The first gear of a toy's drive, fixed on the shaft of a small DC motor.

- Shaft: 2 mm, knurled to 2.02 mm from 2.5 to 7.5 mm in front of the motor's face. A fixed boss on the motor ends at 1.8 mm.
- Mating wheel: plastic, 32 teeth, module 0.5, 20° pressure angle, profile shift -0.1, teeth thinned by 0.12 mm. It lies from 3.5 to 6.5 mm in front of the motor's face.
- Centre distance 10.1 mm; reduction 4 to 1.
- Duty: 6,000 rpm at 1 mN m, and up to 3 mN m when the drive is held.
- It must not slip on the shaft. Fitting is by a hand press.
- Greased, indoors; 100,000 a year.

A 4 to 1 step on a 32-tooth wheel means 8 teeth. With so few, standard teeth would be badly undercut. A profile shift of +0.3 thickens their roots, and with the wheel's -0.1 it gives the 10.1 mm centres.

The root circle is 3.05 mm across and the bore 2 mm, so only about 0.5 mm of metal lies between them. That ring must also stand a press fit on the knurl. Brass C360 does, and it cuts cleanly. The blank is turned, drilled and reamed in one chucking, so the bore runs true, and then it is hobbed.

The pinion is 5 mm long. It grips the whole knurl and overlaps the 3 mm wheel by 1 mm at each end, which allows for end play. At 3 mN m the tooth force is 3 / 2 = 1.5 N, so strength doesn't set the size.

The part in CadQuery (millimetres):

```python
"""Pinion. z = 0 is its end nearest the motor, 2.5 mm in front of the motor's face; z runs away from the motor."""

import math
import cadquery as cq

MODULES = (0.5, 0.5, 0.5, 0.6)
SHIFT = 0.3
STAGES = [(8, 32), (10, 30), (10, 30), (12, 40)]
PINION_L = 5
PINION_BORE = 2


def polar(r, degrees, about=(0, 0)):
    return about[0] + r * math.cos(math.radians(degrees)), about[1] + r * math.sin(math.radians(degrees))


def gear_face(teeth, module, shift, backlash, turn):
    """Involute teeth of 20 degrees; one tooth points along turn."""
    pitch_r, pressure = module * teeth / 2, math.radians(20)
    base, tip, root = pitch_r * math.cos(pressure), pitch_r + module * (1 + shift), pitch_r - module * (1.25 - shift)
    thick = module * (math.pi / 2 + 2 * shift * math.tan(pressure)) - backlash
    involute = lambda a: math.tan(a) - a
    half = lambda r: math.degrees(thick / 2 / pitch_r + involute(pressure) - involute(math.acos(min(base / r, 1))))
    start = max(base, root)
    radii = (start, (start + tip) / 2, tip)
    outline = cq.Workplane("XY").moveTo(*polar(root, turn - half(start)))
    for k in range(teeth):
        a = turn + 360 * k / teeth
        up, down = ([polar(r, a + way * half(r)) for r in radii] for way in (-1, 1))
        if root < base:
            outline = outline.lineTo(*up[0])
        outline = outline.threePointArc(up[1], up[2]).lineTo(*down[2]).threePointArc(down[1], down[0])
        if root < base:
            outline = outline.lineTo(*polar(root, a + half(start)))
        if k < teeth - 1:
            outline = outline.lineTo(*polar(root, a + 360 / teeth - half(start)))
    return outline.close()


def pinion_face(stage, turn=0):
    return gear_face(STAGES[stage][0], MODULES[stage], SHIFT, 0, turn)


pinion = (
    pinion_face(0)
    .extrude(PINION_L)
    .faces(">Z")
    .workplane(origin=(0, 0, 0))
    .hole(PINION_BORE)
)

result = pinion
```
